Dust in a magnet's gap ruins a balance's reading. The gap lies under a channel in the weighing cell's top, and we want that channel closed over the coil and on both sides of it.

Datum: the cell's top face, on the coil's axis; y runs along the channel.
- The channel is 22 mm wide. Round the axis it opens, 17 mm down, into a 62 mm bore.
- At y 25.1 the cell's top steps down by 4 mm, and the channel runs on through the lower part.
- A lever runs along it, 9 to 17 mm down: 8 mm wide where it enters at negative y, 3 mm where it leaves. It moves 0.3 mm up and down and must stay free.
- The coil's body, 53 mm across, begins 18.5 mm down, and the magnet's rim 22 mm down.
- M3 threads wait at x ±18.
- Two thin coil wires climb out of the channel to a terminal at x -19, y 15.

It carries no load. 4,000 a year.

The cover is a U of 1 mm galvanised sheet, laser-cut and bent twice: a roof, and a tab down into the channel on either side of the coil. Nothing loads it, so plain steel will do.

The roof is 28 mm wide and overlaps the channel by 3 mm a side. Ears take the two screws.

The tabs are 21 mm wide in the 22 mm channel. Their inner faces stand 27.5 mm from the axis, 1 mm outside the coil's body, and they end 21 mm down, 1 mm above the magnet's rim. So they reach into the bore and touch nothing.

Each tab is slotted from below for the lever: 10 mm wide on one side and 5 mm on the other, with 1 mm of air beside and above it. The cover therefore drops on from above with the lever in place. These slots stay open.

A notch in one edge, the third opening, lets the coil's wires out to their terminal.

Two more openings get a foam pad each. The coil's body reaches 1.4 mm past the step in the cell's top, so the far tab has to stand beyond that step, and on each side the sheet alone would leave a window 2.4 mm long and 4 mm high under the roof, between step and tab. The pads are self-adhesive closed-cell foam, 8 mm across the channel's direction, 5 mm along it and 5 mm high, which is level with the roof's top. Once the cover is screwed on, they are stuck to the lower top, pushed tight against the step and the cover's edge; they reach 1.6 mm past the tab. They stay on the cell when the cover comes off. Even then some dust can drift in by the slots, the notch and the clearances round the tabs.

The model, in CadQuery:

```python
"""Cell cover. It roofs the lever's channel and screens it before and behind the coil, to keep dust from the magnet's gap.
Here y = 0 is the lever's pivot and z = 0 the cell's underside; the brief's datum lies at y = COIL_Y (98.9), z = CELL_H (40)."""

import cadquery as cq

UP = (True, True, False)
M3_CLEAR = 3.4


def both(x, y):
    return [(-x, y), (x, y)]


CELL_H = 40
HINGE_D = 4
WEB = 0.3
SHORT_ARM, RATIO = HINGE_D + WEB, 23
COIL_Y = RATIO * SHORT_ARM
TAIL_HALF = 52
CHANNEL_HALF = 11
LEVER_W = 8
LEVER_TOP = 31
VANE_W = 3
COVER_HALF, COVER_Z, COVER_T, COVER_SCREWS = 28.5, 19, 1, both(18, COIL_Y)
TERMINAL = (-19, 114, CELL_H + 1.5)


def channel(half, z_web, z_tip, t):
    """A sheet bent to a U, at an inside radius of one thickness."""
    base = cq.Workplane("XY", origin=(0, COIL_Y, z_tip))
    outside = base.box(2 * TAIL_HALF, 2 * half, z_web - z_tip, centered=UP).edges("|X and >Z").fillet(2 * t)
    inside = base.box(2 * TAIL_HALF, 2 * (half - t), z_web - t - z_tip, centered=UP).edges("|X and >Z").fillet(t)
    return outside.cut(inside)


def rounded(x, y, width, length, height, radius):
    """A block that stands on z = 0, with its upright edges rounded."""
    return cq.Workplane("XY", origin=(x, y, 0)).box(width, length, height, centered=UP).edges("|Z").fillet(radius)


top = CELL_H + COVER_T
plan = (
    cq.Workplane("XY", origin=(0, COIL_Y, 0))
    .box(2 * CHANNEL_HALF - 1, 2 * COVER_HALF, top, centered=UP)
    .union(rounded(0, COIL_Y, 2 * CHANNEL_HALF + 6, 2 * COVER_HALF - 7, top, 1))
    .union(rounded(0, COIL_Y, 2 * COVER_SCREWS[1][0] + 10, 10, top, 3))
    .cut(cq.Workplane("XY").pushPoints(COVER_SCREWS).circle(M3_CLEAR / 2).extrude(top))
    .cut(rounded(-CHANNEL_HALF, TERMINAL[1], 8, 9, top, 1))
)
# Between the cell's step and the far tab the sheet leaves a window on each side; a foam pad 8 x 5 x 5, stuck to the cell, closes it
cover = channel(COVER_HALF, top, COVER_Z, COVER_T).intersect(plan)
for width, way in ((LEVER_W, -1), (VANE_W, 1)):
    cover = cover.cut(
        cq.Workplane("XY", origin=(0, COIL_Y + way * COVER_HALF, 0))
        .box(width + 2, 4 * COVER_T, LEVER_TOP + 1, centered=UP)
    )

result = cover
```
